- Smooths the cut tail of the tape on the carton when a tape dispenser is tipped forward. The packer wants to see the tape through it.
- Datum: top face of the blade, midway between its two screws; x rear, y up, mm.
- The screws are 2.9 across, 30 apart, and hold this part down on the blade. The teeth's roots are at x = -9.5 and must stay free.
- Side plates: 54 apart. Tape: 48 to 50.8 wide.
- Behind it stands a round housing, 17 across, centred at (25, 10.4).
- A full tape roll, 140 across, is centred at (117, 36).
- It is bent back by some 17° at each cut and must return by itself, all day, for years.
- Adhesive and dust about; 100,000 a year.

Clear, springy and tough points to polycarbonate, moulded in a polished tool. Flap and foot are one piece, so the flap's own elasticity brings it back.

The flap is 50 mm wide and 69 mm long, and leans back 13°. At rest it clears the housing by about 3 mm; bent back 17° it still clears a full roll by about 7 mm.

It thins from 2.2 mm at the root to 1.1 mm at the top. A push at the top then stresses the flap at half height to about 90% of the root's value, so the bending is spread and not gathered at the foot. A 1.5 mm radius eases the front corner at the root. Fatigue there still needs a test.

A 2 mm bead along the top slides over the tape without scraping.

The foot is 2.5 mm thick and 16 mm long. It clamps the blade under both screws and stops 3 mm short of the teeth's roots.

The model, in CadQuery:

```python
"""Wiper. The flap stands on the origin, 9.5 mm behind the brief's datum, and leans back; its foot clamps the blade."""

import cadquery as cq

DRAFT = 0.6
BLADE_SCREW_X, BLADE_SCREW_SPAN, BLADE_HOLE = -80, 30, 3.2
WIPER_X = -70.5
WIPER_W = 50
WIPER_H = 69
WIPER_T = 1.1
WIPER_LEAN = 13
BEAD_D = 2
WIPER_FOOT_L = 16
WIPER_FOOT_T = 2.5
WIPER_ROOT_T = 2.2

leaning = cq.Workplane("XY").transformed(rotate=(0, 0, -WIPER_LEAN))
flap = (
    leaning.polyline([
        (-WIPER_ROOT_T / 2, -1),
        (WIPER_ROOT_T / 2, -1),
        (WIPER_T / 2, WIPER_H),
        (-WIPER_T / 2, WIPER_H),
    ])
    .close()
    .extrude(WIPER_W / 2, both=True)
)
bead = leaning.center(0, WIPER_H).circle(BEAD_D / 2).extrude(WIPER_W / 2, both=True)
foot = (
    cq.Workplane("XY", origin=(BLADE_SCREW_X - WIPER_X, WIPER_FOOT_T, 0))
    .transformed(rotate=(0, 0, DRAFT))
    .center(WIPER_X - BLADE_SCREW_X - WIPER_FOOT_L / 2, -WIPER_FOOT_T)
    .rect(WIPER_FOOT_L, 2 * WIPER_FOOT_T)
    .extrude(WIPER_W / 2, both=True)
)
below = cq.Workplane("XY").box(4 * WIPER_FOOT_L, 10, 2 * WIPER_W).translate((0, -5, 0))
screw_holes = (
    cq.Workplane("XZ")
    .center(BLADE_SCREW_X - WIPER_X, 0)
    .rarray(1, BLADE_SCREW_SPAN, 1, 2)
    .circle(BLADE_HOLE / 2)
    .extrude(1.5 * WIPER_FOOT_T, both=True)
)

wiper = (
    flap.union(bead)
    .union(foot)
    .cut(below)
    .edges(cq.selectors.NearestToPointSelector((-0.5, WIPER_FOOT_T + 0.2, 0)))
    .fillet(1.5)
    .cut(screw_holes)
)

result = wiper
```
